Steel strap, 16 x 0.5 mm, is fed straight down through a hollow arm that is full of hoses. It runs at up to 0.8 m/s and is later pulled back up. Something must line its way, so that neither its edges nor a loose end reaches the hoses.

Heights are from the top face of a steel base plate on the arm, on the strap's line:

1. The base plate is 10 mm thick, with a 22.3 mm hole. The piece is fixed here for good.
2. The arm's upper wall lies from -10 to -16 mm and its lower wall from -184 to -190 mm. Each has a 24 mm hole.
3. A guide roller above comes down to +91 mm.
4. Moving parts below rise to -206 mm.
5. The strap's end is threaded in by hand from above.

We need 20 a year.

A plain round tube closes the strap's way on all sides and fits the round holes. I saw it from 22 x 2 mm mild steel tube, which welds to the base plate. The 18 mm bore leaves the 16 mm strap 2 mm of play across its width, and the outside clears each hole in the arm by 1 mm all round.

The tube is 223 mm long. It starts 25 mm above the base plate, where a hand can find it under the roller, and ends at -198 mm. That is 8 mm below the arm, so the strap leaves clear of the lower wall's edge, and 8 mm above the highest moving part.

A square upper edge would catch the strap's corners during threading. The mouth is therefore countersunk from 18 to 21 mm over a depth of 1.5 mm, which leaves a narrow rim of wall.

CAD program (build123d, mm):

```python
"""Strap tube. Origin at the middle of its lower end, 198 mm below the base plate's top face; z points up."""

from build123d import *

STRAP_TUBE_D = 22
STRAP_TUBE_WALL = 2
STRAP_TUBE_L = 223
LOW = (Align.CENTER, Align.CENTER, Align.MIN)
HIGH = (Align.CENTER, Align.CENTER, Align.MAX)


def frame(x_dir, z_dir):
    return lambda x=0, y=0, z=0: Location(Plane((x, y, z), x_dir, z_dir))


down = frame((1, 0, 0), (0, 0, -1))


def drill(places, d, depth):
    with Locations(*places):
        Cylinder(d / 2, depth, align=HIGH, mode=Mode.SUBTRACT)


with BuildPart() as tube:
    Cylinder(STRAP_TUBE_D / 2, STRAP_TUBE_L, align=LOW)
    bore = STRAP_TUBE_D - 2 * STRAP_TUBE_WALL
    drill([down()], bore, STRAP_TUBE_L)
    with Locations((0, 0, STRAP_TUBE_L)):  # leads the strap in
        Cone(bore / 2, bore / 2 + 1.5, 1.5, align=HIGH, mode=Mode.SUBTRACT)

result = tube.part
```
